- Lies between an aluminium equipment tray and the cloth back of a hip pouch, on the wearer's side. It is sewn to that cloth, and keeps hard points off him.
- Datum: the tray's lower left corner, seen from the equipment's side and taken at the inner face of its lip. From there the tray is 238 x 94 mm. Its two upper corners are rounded by 8 mm, and the lip turns up along its lower edge, in a bend of 3 mm outer radius. The lip's outer face lies 1.5 mm below the datum.
- Under the tray, two screw heads, 5.7 mm across and 1.65 mm high, stand at (53, 17.5) and (84, 17.5).
- A battery strap, 25 mm wide and 1.5 mm thick, crosses under the tray. It is centred at (198, 46) and runs left to right between slots whose outer edges are 69.5 mm apart.
- The tray carries hook tape underneath and must lift out by hand, again and again.
- Load: under 1 kg of equipment, and the wearer leaning on things.
- 200 a year.

Felt does two jobs here. It cushions, and hook tape grips it directly, so the tray lifts out without screws or a second tape.

The screw heads set the thickness. They stand 1.65 mm below the tray, and 3 mm of felt keeps them 1.3 mm from the pouch's cloth. Solid felt would be pushed out over them and lift the tray off its tape, so each head gets an 8 mm hole, 1.1 mm clear all round.

The battery strap gets a window of 70 x 29 mm. That spans both strap slots and leaves 2 mm on each side of the webbing, so the strap can be threaded and lies within the felt's thickness.

The outline is the tray's from the lip's inner face up, 238 x 94 mm, with all four corners rounded by 8 mm, so the metal edge stays on felt but for the tips of the two lower corners and the lip's round bend, which overhangs the felt by 1.5 mm. All of it is one flat cut from sheet.

The model, in CadQuery:

```python
"""Tray pad. The brief's datum lies at (-112, -46); z runs from the pouch's cloth to the tray."""

import cadquery as cq

TRAY = (-112, 126, -46, 48)
TRAY_PAD = 3
MANIFOLD_AT = (-86, -24)
MANIFOLD_FEET = (27, 58)
FEET_Y = -4.5
BATTERY = (62, 88, 24)
BATTERY_X = 86
BATTERY_STRAP = 25
FOOT_SPOTS = [(MANIFOLD_AT[0] + x, MANIFOLD_AT[1] + FEET_Y) for x in MANIFOLD_FEET]
STRAP_Y = TRAY[2] + BATTERY[1] / 2 + 2

x0, x1, y0, y1 = TRAY
pad = (
    cq.Workplane("XY")
    .center((x0 + x1) / 2, (y0 + y1) / 2)
    .rect(x1 - x0, y1 - y0)
    .extrude(TRAY_PAD)
    .edges("|Z")
    .fillet(8)
)
feet = cq.Workplane("XY").pushPoints(FOOT_SPOTS).circle(4).extrude(TRAY_PAD)
strap = (
    cq.Workplane("XY")
    .center(BATTERY_X, STRAP_Y)
    .rect(BATTERY[0] + 8, BATTERY_STRAP + 4)
    .extrude(TRAY_PAD)
    .edges("|Z")
    .fillet(2)
)

result = pad.cut(feet).cut(strap)
```
